On a robot arm's wrist, six countersunk M3 screws sit round a neck and must be hidden behind a smooth surface that is flush with the Ø75 links on both sides. The neck is Ø71.2 and runs 12 mm out from a shoulder, our datum. The screws lie at 6 mm, 60° apart, with their heads 0.3 mm below the surface; midway between two of them is an M2 thread. At 13.0 mm begins the next link, which turns and must not be touched. The cover goes on before that link does, when nothing beyond the neck is larger than Ø68. It carries no load, and must come off for service. We need 1,000 a year.

Nothing beyond the neck is larger than Ø68, so the cover can be one closed ring that slides on from the end. It comes off the same way, so for service the next link must be taken off first; a split band would spare that, but it would add seams. I turn and bore it on the end of a 6061 tube and part it off, then anodise it.

The bore is 71.3, which leaves 0.1 mm to slide by hand, and the outside is 75 to match the links. That makes a wall of 1.85 mm. With a length of 12.4 mm the ring covers the whole neck and stays 0.6 mm clear of the turning link. All four edges have 0.3 mm chamfers.

One countersunk M2 screw at 6 mm keeps it in place. Its countersink is about 1 mm deep, so some 0.8 mm of straight wall remains under the head.

The model, in CadQuery:

```python
"""Wrist band."""

import math
import cadquery as cq

CLEAR = {2: 2.4, 2.5: 2.9, 3: 3.4, 4: 4.5, 5: 5.5, 6: 6.6}
SUNK_HEAD = {2: 4.48, 2.5: 5.6, 3: 6.72, 4: 8.96, 5: 11.2}
NECK_L = 12
NECK_STEP = 1.9
RING_PLAY = 0.1
RING_SCREW_TURN = 300

SKIN = 75
NECK_D = SKIN - 2 * NECK_STEP
LOWER_ARM_MOUTH = -17
WRIST_MOUTH = -4


def polar(r, angle, z=0):
    return cq.Vector(r * math.cos(math.radians(angle)), r * math.sin(math.radians(angle)), z)


def countersunk(body, at, way, size, depth):
    """A countersunk screw hole; its cutter starts 0.5 outside the skin."""
    over = 0.5
    plane = cq.Plane(origin=at - way * over, xDir=(0, 0, 1), normal=way * -1)
    return body.copyWorkplane(cq.Workplane(plane)).cskHole(CLEAR[size], SUNK_HEAD[size] + 2 * over, 90, depth=depth + over)


WRIST_BAND_L = WRIST_MOUTH - LOWER_ARM_MOUTH - 0.6


def wrist_band(length):
    """The ring slides on by hand, and one screw at the back keeps it"""
    ring = (
        cq.Workplane("XY")
        .circle(SKIN / 2)
        .circle((NECK_D + RING_PLAY) / 2)
        .extrude(length)
        .edges("%CIRCLE")
        .chamfer(0.3)
    )
    return countersunk(ring, polar(SKIN / 2, RING_SCREW_TURN, NECK_L / 2), polar(-1, RING_SCREW_TURN), 2, NECK_STEP + 1)


result = wrist_band(WRIST_BAND_L)
```
